- Ties a pair of legs across a veneer conveyor. Two of the three in each conveyor also support eight belt rails; the third, at the feed end, carries only the ends of two light trays.
- Datum: the conveyor's centreline, at the rails' underside.
- The rails are 50 wide and lie at 185, 475, 845 and 1,135 to either side.
- The conveyor's legs stand at both ends, with inner faces 2,660 apart.
- The belts return underneath, 80 below the datum, so the two under the rails lie inside their loops.
- Load: about 1 kN, spread over the eight rails.
- Dust and occasional damp from wet veneer.
- Quantity: 180 a year.

Everything has to fit in the 80 mm between the rails and the returning belts. A 50 mm deep member leaves 30 above the returning belts. A slack belt sags away from it, and has that 30 to flap upward without rubbing.

I use 50 × 50 × 3 hollow section in S235, sawn to 2,660 to fit between the legs. Taken as freely supported, 1,000 × 2,660 / 8 = 333 N m on 8,000 mm³ gives 42 MPa. Sag would be near 6 mm with free ends and near 1 mm with rigid ones. The welded ends put it between the two, which I accept for a belt bed.

The legs close both ends, so the tube would trap hot air as the last weld is made. A 6 mm vent is drilled at mid-length on the underside, where dust cannot fall in. The member is painted with the frame.

The part in build123d (millimetres):

```python
"""Bed cross, drawn on end: z runs along the tube, and its underside faces -y.

The origin is the middle of one end, 1,330 to the side of the conveyor's centreline and 25 below the rails' underside.
"""

from build123d import *

TUBE_CORNER = 1.5  # outside corner radius, in walls
VENT = 6  # vent hole of a tube that is welded shut
CONVEYOR_X = 1360
CONVEYOR_TUBE = (60, 60, 4)
CONVEYOR_INSIDE = 2 * CONVEYOR_X - CONVEYOR_TUBE[0]
BED_CROSS = (50, 50, 3)
X, Y, Z = Vector(1, 0, 0), Vector(0, 1, 0), Vector(0, 0, 1)
BELOW = (Align.CENTER, Align.CENTER, Align.MAX)


def on(x, y, z, up=Z, along=None):
    """A place whose own z points along up."""
    return Plane((x, y, z), x_dir=along or (Y if abs(up.X) > 0.99 else X), z_dir=up).location


def tube_section(size):
    width, height, wall = size
    with BuildSketch() as section:
        RectangleRounded(width, height, TUBE_CORNER * wall)
        RectangleRounded(width - 2 * wall, height - 2 * wall, (TUBE_CORNER - 1) * wall, mode=Mode.SUBTRACT)
    return section.sketch


def holes(diameter, depth, *spots):
    with Locations(*spots):
        Cylinder(diameter / 2, depth, align=BELOW, mode=Mode.SUBTRACT)


size = BED_CROSS

with BuildPart() as cross:
    extrude(tube_section(size), CONVEYOR_INSIDE, Z)
    holes(VENT, size[2], on(0, -size[1] / 2, CONVEYOR_INSIDE / 2, -Y))

result = cross.part
```
